The hollow base of a robot stands on a table and needs its underside closed, to IP67. The origin is the base axis, with x forward.

The base has a ledge 10 mm above the table, in a recess of 158 mm radius. A tail runs back to x = -199, 198 mm wide with 10 mm corners, and joins the circle through 20 mm hollows. In front the recess goes round a foot with a 27 mm radius about (155, 0), blended by 12 mm. M5 threads are at (119, 0), at 149 mm radius on ±21, ±49, ±77, ±105 and ±133 degrees, and at (-143, ±90), (-188, ±88) and (-190, ±39). Screw heads are 5 mm high. A rubber seal takes 0.8 mm.

Inside, a 60 g battery is strapped to two pressed-in M4 studs at (-150, -10) and (-150, -70). 1,500 a year.

Height decides the thickness. Of the 10 mm, the seal takes 0.8 and the screw heads 5, so 4.2 mm is left. A sheet of 3.04 mm keeps the heads 1.16 mm off the table.

A metre of water presses with 10 kPa. Treated as a clamped disc of 149 mm radius, the sheet bows about 0.4 mm, and it bows inward, away from the table. Aluminium 5052 is stiff enough for that and resists coolant without a coating.

The plate is flat and every feature goes straight through, so laser cutting shapes it in one step. Tumbling then breaks its edges by 0.3 mm, for the hands that fit the plate. The outline is 0.6 mm smaller than the recess all round, which lets it drop in freely. Seventeen 5.5 mm holes take the screws. Two 4 mm holes take the battery studs, which are pressed in from below, so the battery comes away with the plate.

CAD program (CadQuery, mm):

```python
"""Floor plate. Its underside lies on z = 0, which is 6.16 mm above the table."""

import math
import cadquery as cq


def polar(radius, angle, centre=(0, 0)):
    return (centre[0] + radius * math.cos(math.radians(angle)), centre[1] + radius * math.sin(math.radians(angle)))


def both(*points):
    """The points and their mirror images across the x axis."""
    return [(x, side * y) for x, y in points for side in (1, -1)]


def heading(a, b):
    return math.degrees(math.atan2(b[1] - a[1], b[0] - a[0]))


CLEAR = {3: 3.4, 4: 4.5, 5: 5.5, 6: 6.6, 8: 9, 12: 13}
SHEET = 3.04
FLOOR_OUTLINE = [(0, 0, 158), (-140, 119, -20), (-189, 89, 10), (-189, -89, 10), (-140, -119, -20), (0, 0, 158), (141, -42, 12), (155, 0, -27), (141, 42, 12)]
FLOOR_SCREWS = [(119, 0), *both(*(polar(149, a) for a in (21, 49, 77, 105, 133)), (-143, 90), (-188, 88), (-190, 39))]
BATTERY_AT = (-150, -40)
STRAP_SPAN = 60
STRAP_STUD = (4, 10)


def grown(circles, by):
    return [(x, y, r + by) for x, y, r in circles]


def shifted(points, by):
    return [(x + by[0], y + by[1]) for x, y in points]


def loop(circles):
    """The outline of a band that runs anticlockwise round the circles (x, y, r); a negative radius is a hollow bend."""
    normals = []
    for (ax, ay, ra), (bx, by, rb) in zip(circles, circles[1:] + circles[:1]):
        a, b = (ax, ay), (bx, by)
        normals.append(heading(a, b) - math.degrees(math.acos((ra - rb) / math.dist(a, b))))
    x, y, r = circles[0]
    outline = cq.Workplane("XY").moveTo(*polar(r, normals[-1], (x, y)))
    for k, (x, y, r) in enumerate(circles):
        start, end = normals[k - 1], normals[k]
        sweep = (end - start) % 360 if r > 0 else -((start - end) % 360)
        if k > 0:
            outline = outline.lineTo(*polar(r, start, (x, y)))
        outline = outline.threePointArc(polar(r, start + sweep / 2, (x, y)), polar(r, end, (x, y)))
    return outline.close()


STRAP_STUDS = shifted(both((0, STRAP_SPAN / 2)), BATTERY_AT)

result = (
    loop(grown(FLOOR_OUTLINE, -0.6))
    .pushPoints(FLOOR_SCREWS)
    .circle(CLEAR[5] / 2)
    .pushPoints(STRAP_STUDS)
    .circle(STRAP_STUD[0] / 2)
    .extrude(SHEET)
)
```
